This middle section of a small servo's housing (base z 0, x from mid-body, axes upright at y 0, mm) joins a base cover at z 5.5 and a gear cover at z 18.3, where the outline is 32.4 × 16.8; four 1.6 screws pass at x ±14.4, y ±6.6. From below it holds a flat-sided 15 × 12 motor (x −7.3, face z 16.7, boss 4), a 9 square sensor, 4.5 thick (x 8.25, face z 18.3, bush 3.3, screw at x 2.15, y 3.2), a 14.4 wide board (x 0.9 to 13.5, top z 7.25) and the top of a 4.4 × 2.3 cable entry in the +x end wall, centred at z 4.75. Above, it carries a 4 × 2 bush (x −0.6, from z 17.5), a 1.2 pin over the motor from z 22, inside a gear of 6 bore from z 20.7 to 24.45, and a 6 bore bearing (x 8.25, z 20.7 to 23.2) under 166 N sideways, while an 11.8 wheel enters sideways over the bush, to mesh with the motor's pinion, at z 19.55 to 20.45; 30,000 a year.

Everything that sets a gear centre from below belongs in one piece, so this is a single moulding in PA6-GF30, stiff enough for the bearing load and cheap at 30,000 a year.

A 0.9 mm deck closes the top and stands above the seam as a spigot for the gear cover. Under it, ribs and a ring seat the motor's face, and a 4.02 mm bore centres its boss. Over the motor, a dome carries the pin's socket. It is cut away on one side so that the wheel can slide in and reach the motor's pinion.

The bearing sits on a hollow boss with a shoulder. At the boss's foot the load bends it with 166 N × 2.75 mm over about 24 mm³, or 19 MPa, and splayed braces stiffen it there. A flat on the boss gives the wheel 0.2 mm of room. It runs the full height, so the mould opens straight. Four ledges stop the board at z 7.25.

CAD program (CadQuery, mm):

```python
"""Middle case."""

import math
import cadquery as cq

LENGTH = 32.4
WIDTH = 16.8
CORNER = 0.8
DRAFT = 0.5
LOWER_SEAM = 5.5
UPPER_SEAM = 18.3
OUTPUT_X = 8.25
SEAM_GROOVE = 0.12
SCREW_X, SCREW_Y = 14.4, 6.6
WALL = 0.9
RIB = 0.9
FIT, SEAT_PLAY = 0.05, 0.02  # a side at lips and pockets; across the motor's boss
LEAD_IN, INNER_R, ROOT_R = 0.25, 0.4, 0.25
POST_R = 1.7
SCREW_HOLE = 1.75
PILOT = 1.3
DECK_TOP = UPPER_SEAM + WALL  # the deck is the spigot that locates the top cover
LIP_H = 0.8
LEDGE_X, LEDGE_REACH, RIDGE_H, RIDGE_NIP = (3.25, 11.0), 1.1, 0.2, 0.05
CRADLE_DEPTH, CRADLE_RIB_X, POT_SEAT_DEPTH = 9.0, (-3.0, 5.3), 3.0
DOME_R, CHAMBER_R, SOCKET_R = 2.8, 1.5, 1.55
BRACE_H = 1.2
BRACE_SPLAY = 15
PIN_PITCH, OUTPUT_PITCH = 6.7, 8.85
WHEEL_TIP = 5.91
CENTRE_X = OUTPUT_X - OUTPUT_PITCH
MOTOR_X = CENTRE_X - PIN_PITCH  # the side pin stands on the motor's axis
SIDE_PIN = (1.2, 7.8)
PIN_TOP = 29.8
PIN_PRESS = 0.01
LIFT = 0.05
GEAR_GAP = 0.2
FIRST_Z = 19.55
SECOND_Z = 20.7
HAT_DEPTH = 3.75
DOME_TOP = PIN_TOP - SIDE_PIN[1]
CHAMBER_TOP = DOME_TOP - WALL
OUTPUT_Z = 20.7
BEARING = (6, 10, 2.5)
RING = 0.4
PLASTIC_PRESS = 0.02
RING_SLIP = 0.004
BUSH_D, BUSH_L, BUSH_PROUD = 4, 2, 0.1  # they spread the centre pin's 220 N at stall over the nylon
LOWER_BUSH_Z = FIRST_Z - LIFT - BUSH_L
MOTOR_Z = 16.7
MOTOR_D = 15
MOTOR_FLATS = 12
MOTOR_BOSS_D = 4
POT_W = 9
POT_H = 4.5
POT_BUSH_D = 3.3
POT_Z, POT_NIP = UPPER_SEAM - POT_H, 0.2  # the screw's boss ends short, so that its washer presses on the body
POT_SCREW_AT = (OUTPUT_X - POT_W / 2 - SOCKET_R - FIT, 3.2)
BOARD = (12.6, 14.4)
BOARD_X = 7.2
BOARD_T = 0.8
BOARD_Z = LOWER_SEAM + LIP_H + RIDGE_H - RIDGE_NIP
BOARD_TOP = BOARD_Z + BOARD_T
LEAD_Z = 4.75
NOTCH = (4.4, 2.3)


def lean(height):
    """How far a drafted wall moves in over that height."""
    return height * math.tan(math.radians(DRAFT))


WAIST = lean(UPPER_SEAM - LOWER_SEAM)  # the case is widest at the upper seam
TOP_ROOM = (LENGTH / 2 - WALL, WIDTH / 2 - WALL)
LOW_ROOM = (LENGTH / 2 - WAIST - WALL, WIDTH / 2 - WAIST - WALL)
SCREWS = [(sx * SCREW_X, sy * SCREW_Y) for sx in (1, -1) for sy in (1, -1)]


def up(z, x=0):
    return cq.Workplane("XY", origin=(x, 0, z))


def down(z, x=0):
    return cq.Workplane(cq.Plane(origin=(x, 0, z), xDir=(1, 0, 0), normal=(0, 0, -1)))


def cone(x, y, z, bottom_r, top_r, height):
    return cq.Solid.makeCone(bottom_r, top_r, height, cq.Vector(x, y, z))


def room(half, inset=0.0, post=POST_R):
    """The space between the walls and the four screw posts."""
    x, y = half[0] - inset, half[1] - inset
    side = 8
    block = cq.Sketch().rect(side, side).vertices().fillet(post).reset()
    return (
        cq.Sketch()
        .rect(2 * x, 2 * y)
        .rarray(2 * (SCREW_X - post) + side, 2 * (SCREW_Y - post) + side, 2, 2)
        .each(lambda loc: block.moved(loc), mode="s")
        .reset()
        .vertices(">X or <X or >Y or <Y")
        .fillet(INNER_R)
        .reset()
    )


bore, outside, width = BEARING
haunch = UPPER_SEAM - WALL
into_wall = WIDTH / 2 - 0.6
socket_top = SECOND_Z + HAT_DEPTH - LIFT
bush_mouth = LOWER_BUSH_Z + BUSH_L - BUSH_PROUD
lane = WHEEL_TIP + GEAR_GAP  # half the width of the first gear's way in

outline = cq.Sketch().rect(LENGTH, WIDTH).vertices().fillet(CORNER).reset()
case = (
    down(UPPER_SEAM)
    .placeSketch(outline)
    .extrude(UPPER_SEAM - LOWER_SEAM, taper=DRAFT)
    .faces("|Z")
    .edges()
    .chamfer(SEAM_GROOVE)
)

# gear deck and the room under it
deck = (
    up(UPPER_SEAM)
    .placeSketch(room(TOP_ROOM, FIT, POST_R + FIT))
    .extrude(WALL, taper=DRAFT)
    .faces(">Z")
    .edges()
    .chamfer(LEAD_IN)
)
low_room = (
    up(LOWER_SEAM)
    .placeSketch(room(LOW_ROOM))
    .extrude(haunch - LOWER_SEAM, taper=DRAFT)
    .faces(">Z")
    .edges()
    .fillet(ROOT_R)
)
case = case.union(deck).cut(low_room)
case = case.newObject(case.faces("<Z").val().innerWires()[0].Edges()).chamfer(0.15)
high_room = (
    up(haunch)
    .placeSketch(room(TOP_ROOM, WALL + 0.1, POST_R + WALL))
    .extrude(WALL, taper=DRAFT)
    .faces(">Z")
    .edges()
    .fillet(ROOT_R)
)
case = case.cut(high_room)

# motor cradle: its face lies on a ring and on ribs, which go on down the walls beside the can
spine = LENGTH / 2 + MOTOR_X - 0.6
case = case.union(
    down(UPPER_SEAM, MOTOR_X)
    .pushPoints([(x, 0) for x in CRADLE_RIB_X])
    .rect(RIB + 0.1, 2 * into_wall)
    .extrude(CRADLE_DEPTH, taper=DRAFT)
).union(
    down(UPPER_SEAM, MOTOR_X - spine / 2)
    .rect(spine, RIB + 0.1)
    .extrude(CRADLE_DEPTH, taper=DRAFT)
)
can = (
    down(MOTOR_Z, MOTOR_X)
    .circle(MOTOR_D / 2 + FIT)
    .extrude(CRADLE_DEPTH, taper=-DRAFT)
    .intersect(
        down(MOTOR_Z, MOTOR_X)
        .rect(2 * MOTOR_D, MOTOR_FLATS + 2 * FIT)
        .extrude(CRADLE_DEPTH, taper=-DRAFT)
    )
)
case = case.cut(can)
boss_h = UPPER_SEAM - MOTOR_Z
web = OUTPUT_PITCH - POT_W / 2 - RIB / 2
case = (
    case.union(down(UPPER_SEAM, MOTOR_X).circle(MOTOR_BOSS_D / 2 + WALL).extrude(boss_h, taper=DRAFT))
    .union(down(UPPER_SEAM, MOTOR_X + PIN_PITCH / 2).rect(PIN_PITCH, RIB + 0.1).extrude(boss_h, taper=DRAFT))
    .union(down(UPPER_SEAM, CENTRE_X).circle(BUSH_D / 2 + WALL).extrude(boss_h, taper=DRAFT))
    .union(down(UPPER_SEAM, CENTRE_X + web / 2).rect(web, BUSH_D + WALL).extrude(boss_h, taper=DRAFT))
)

# potentiometer's seat and its screw boss
stop_y = (into_wall + POT_W / 2) / 2 + FIT
case = case.union(
    down(UPPER_SEAM, OUTPUT_X - POT_W / 2 - FIT - RIB / 2)
    .rect(RIB, 2 * into_wall)
    .extrude(POT_SEAT_DEPTH, taper=DRAFT)
).union(
    down(UPPER_SEAM, OUTPUT_X)
    .pushPoints([(0, stop_y), (0, -stop_y)])
    .rect(RIB, into_wall - POT_W / 2)
    .extrude(POT_SEAT_DEPTH, taper=DRAFT)
)
boss_z = POT_Z + POT_NIP
case = (
    case.union(
        cq.Workplane(obj=cone(*POT_SCREW_AT, boss_z, SOCKET_R - 0.02 - lean(POT_H), SOCKET_R - 0.02, POT_H - POT_NIP))
    )
    .cut(up(boss_z).pushPoints([POT_SCREW_AT]).circle(PILOT / 2).extrude(POT_H + 0.1 - POT_NIP))
    .cut(cq.Workplane(obj=cone(*POT_SCREW_AT, boss_z, SCREW_HOLE / 2, PILOT / 2, 0.3)))
)

# ledges of the board, and the ribs that keep it off the motor
ledge_from = LOW_ROOM[1] - LEDGE_REACH
ledge_y = (into_wall + ledge_from) / 2
for places, end in ((LEDGE_X, BOARD_TOP), ([BOARD_X - BOARD[0] / 2 - RIB / 2 - FIT], BOARD_Z)):
    case = case.union(
        down(UPPER_SEAM)
        .pushPoints([(x, side * ledge_y) for x in places for side in (1, -1)])
        .rect(RIB + 0.1, into_wall - ledge_from)
        .extrude(UPPER_SEAM - end, taper=DRAFT)
    )

# dome over the motor pinion, on a wider foot, open toward the first gear
for radius, height in ((DOME_R, DOME_TOP - DECK_TOP), (DOME_R + RIB, BRACE_H)):
    plan = (
        cq.Sketch()
        .circle(radius)
        .push([(PIN_PITCH - lane + radius / 2, 0)])
        .rect(radius, 2 * radius, mode="s")
        .reset()
    )
    case = case.union(up(DECK_TOP, MOTOR_X).placeSketch(plan).extrude(height, taper=DRAFT))
case = case.union(
    up(CHAMBER_TOP, MOTOR_X).circle(SOCKET_R + 0.05).extrude(socket_top - CHAMBER_TOP, taper=DRAFT)
)
seat_r = (MOTOR_BOSS_D + SEAT_PLAY) / 2
case = (
    case.cut(up(MOTOR_Z, MOTOR_X).circle(seat_r).extrude(DECK_TOP - MOTOR_Z))
    .cut(up(MOTOR_Z, MOTOR_X).circle(CHAMBER_R).extrude(CHAMBER_TOP - MOTOR_Z))
    .cut(cq.Workplane(obj=cone(MOTOR_X, 0, MOTOR_Z, seat_r + LEAD_IN, seat_r, LEAD_IN)))
)

# seat of the centre pin's bush and socket of the side pin
case = case.union(up(DECK_TOP, CENTRE_X).circle(BUSH_D / 2 + WALL).extrude(bush_mouth - DECK_TOP))
for x, d, foot, top in (
    (CENTRE_X, BUSH_D - PLASTIC_PRESS, LOWER_BUSH_Z, bush_mouth),
    (MOTOR_X, SIDE_PIN[0] - PIN_PRESS, DOME_TOP, socket_top),
):
    case = case.cut(up(foot, x).circle(d / 2).extrude(top - foot))
    case = case.cut(cq.Workplane(obj=cone(x, 0, top - 0.15, d / 2, d / 2 + 0.15, 0.15)))

# braced boss for the lower MR106 bearing, hollow for the potentiometer's shaft, with a flat where the first gear passes
for splay in (BRACE_SPLAY, -BRACE_SPLAY):
    case = case.union(
        up(DECK_TOP, OUTPUT_X)
        .transformed(rotate=(0, 0, splay))
        .rect(RIB + 0.3, 2 * (TOP_ROOM[1] - 0.6))
        .extrude(BRACE_H, taper=2 * DRAFT)
    )
boss_top = OUTPUT_Z + width
case = case.union(
    up(DECK_TOP, OUTPUT_X).circle(bore / 2 + RING - 0.05).extrude(OUTPUT_Z - DECK_TOP)
).union(
    up(DECK_TOP, OUTPUT_X)
    .circle((bore - RING_SLIP) / 2)
    .extrude(boss_top - DECK_TOP)
    .faces(">Z")
    .edges()
    .chamfer(0.2)
)
case = case.cut(up(DECK_TOP, CENTRE_X + lane - 0.5).rect(1, outside).extrude(boss_top - DECK_TOP))
bush, high = POT_BUSH_D / 2 + FIT, boss_top - UPPER_SEAM
case = case.cut(
    cq.Workplane(obj=cone(OUTPUT_X, 0, UPPER_SEAM, bush + 0.02, bush + 0.02 - lean(high), high))
).cut(cq.Workplane(obj=cone(OUTPUT_X, 0, UPPER_SEAM, bush + LEAD_IN, bush, LEAD_IN)))

# screw holes and the grommet's notch
for x, y in SCREWS:
    case = case.cut(
        cq.Workplane(obj=cone(x, y, LOWER_SEAM, SCREW_HOLE / 2, SCREW_HOLE / 2 + WAIST, UPPER_SEAM - LOWER_SEAM))
    )
case = case.cut(up(LEAD_Z, LENGTH / 2).box(4 * WALL, *NOTCH))

result = case
```
